- Pivot bearing between a rudder and the link that makes three rudders turn together.
- The link is painted aluminium, 2 mm thick, with a reamed 5.0 mm hole free of paint.
- An M3 screw passes through the pivot and clamps it to a flat steel lug on the rudder. On the link's other side lies a washer 7 mm across.
- The link must turn freely with the screw fully tight, and must not rub on the lug.
- Motion: 35° each way, all day.
- Load: up to 6 N across the pivot.
- Splashed with pond water, and seldom oiled.
- Six in each boat, 60 a year.

The screw has to be tight and the link loose, so a sleeve takes the clamping and the link turns on it. Its length does the work: a 1 mm flange, the 2 mm link and 0.4 mm of play make 3.4 mm. The washer stops on the sleeve's end and never pinches the link.

The flange, 8 mm across, keeps the link off the lug. The body is 4.92 mm, which gives 0.08 mm of play in the hole, little enough to keep the rudders together. A 3.1 mm bore fits the screw closely and leaves a wall of 0.9 mm.

Pressure is low: 6 N over 4.92 x 2 mm is about 0.6 MPa. Brass bears that load easily, doesn't rust and turns quickly from bar. But wet brass makes the bare aluminium round it corrode, and the oxide can fill the 0.08 mm of play and stiffen the link, or wear the hole loose. So the sleeve must not run dry: it goes in with waterproof grease, renewed each season, and a link with a pitted hole is replaced. A 0.3 mm chamfer helps the link on. Tumbling takes off the burrs.

The model, in CadQuery:

```python
"""Sleeve."""

import cadquery as cq

LEAD_IN = 0.3
LINK_T = 2
LINK_PLAY = 0.2
SLEEVE_D = 4.92
SLEEVE_BORE = 3.1
SLEEVE_FLANGE = 8
SLEEVE_T = 1
SLEEVE_L = SLEEVE_T + LINK_T + 2 * LINK_PLAY

sleeve = (
    cq.Workplane("XY")
    .circle(SLEEVE_FLANGE / 2)
    .extrude(SLEEVE_T)
    .faces(">Z")
    .workplane()
    .circle(SLEEVE_D / 2)
    .extrude(SLEEVE_L - SLEEVE_T)
    .faces(">Z")
    .edges()
    .chamfer(LEAD_IN)
    .faces(">Z")
    .workplane()
    .hole(SLEEVE_BORE)
)

result = sleeve
```
